Two side plates, 110 mm apart, form the bracket that hangs an elbow joint from a lifting arm's two links; design the near one. The datum is the lower 30 mm pin; the upper pin is 250 mm above. The links end 55 mm past their pins, are 120 mm (lower) and 100 mm (upper) high, and swing ±30° between the plates. A front plate closes the bracket ahead of them. Between the plates, a 24 mm block lies from 102 to 126 mm below the datum, and its underside is milled after welding. A brake lug 12 mm thick and 70 mm wide is welded outside, 103 to 115 mm below. The elbow brings 1.7 kN·m, shared by both plates when it acts forwards; acting sideways, it loads this plate with 14 kN up or down. Needed: 40 a year.

Forward bending governs. At the lower pin hole this plate takes 0.85 kN·m, and a section 120 × 10 mm, less the hole, sees about 45 MPa. In the sideways case the 14 kN acts at the pin, 27 mm behind the centroid of the same section: 16 MPa direct and 20 MPa in bending make about 35 MPa at the back edge. S355, laser-cut, does it.

The front edge stands 80 mm ahead of the pins. At 30° the lower link's corner reaches 55 cos 30° + 60 sin 30° = 77.6 mm, so the front plate just clears it. The back edge is 40 mm behind, leaving 25 mm beyond each hole.

The plate ends 122 mm below the datum, 4 mm short of the block's underside, so a cutter can face the block without touching the sides. The pin holes are reamed in line with the opposite plate after welding. The upper back corner has a 35 mm radius.

The part in FreeCAD (millimetres):

```python
"""Near bracket side."""

import math

import FreeCAD as App
import Part
from FreeCAD import Vector

LINK_GAP = 250
PIN_D = 30
BRACKET_BACK = -40
BRACKET_FRONT = 80
BRACKET_TOP = 295
BRACKET_BOTTOM = -126
BLOCK_PROUD = 4
BRACKET_T = 10


def at(points, z=0):
    """Places on a face of the frame."""
    return [Vector(x, y, z) for x, y in points]


def drill(shape, places, diameter, depth):
    return shape.cut([Part.makeCylinder(diameter / 2, depth, p - Vector(0, 0, depth)) for p in places])


def lead_in(shape, places, diameter, size=0.5):
    return shape.cut([
        Part.makeCone(diameter / 2 - size, diameter / 2 + size, 2 * size, p - Vector(0, 0, 2 * size))
        for p in places
    ])


def pin_holes(shape, pins, thickness):
    """Reamed holes through a fork plate."""
    shape = drill(shape, at(pins, thickness), PIN_D, thickness)
    return lead_in(shape, at(pins, thickness), PIN_D)


bottom = BRACKET_BOTTOM + BLOCK_PROUD
corner_r = 35
corner_x = BRACKET_BACK + corner_r
corner_y = BRACKET_TOP - corner_r
arc_start = Vector(corner_x, BRACKET_TOP, 0)
arc_mid = Vector(corner_x - corner_r * math.sqrt(0.5), corner_y + corner_r * math.sqrt(0.5), 0)
arc_end = Vector(BRACKET_BACK, corner_y, 0)

outline = Part.makePolygon([
    arc_end,
    Vector(BRACKET_BACK, bottom, 0),
    Vector(BRACKET_FRONT, bottom, 0),
    Vector(BRACKET_FRONT, BRACKET_TOP, 0),
    arc_start,
])
corner = Part.Arc(arc_start, arc_mid, arc_end).toShape()
side = Part.Face(Part.Wire(outline.Edges + [corner]))

plate = side.extrude(Vector(0, 0, BRACKET_T))
plate = pin_holes(plate, [(0, 0), (0, LINK_GAP)], BRACKET_T)

result = plate
Part.show(result)
```
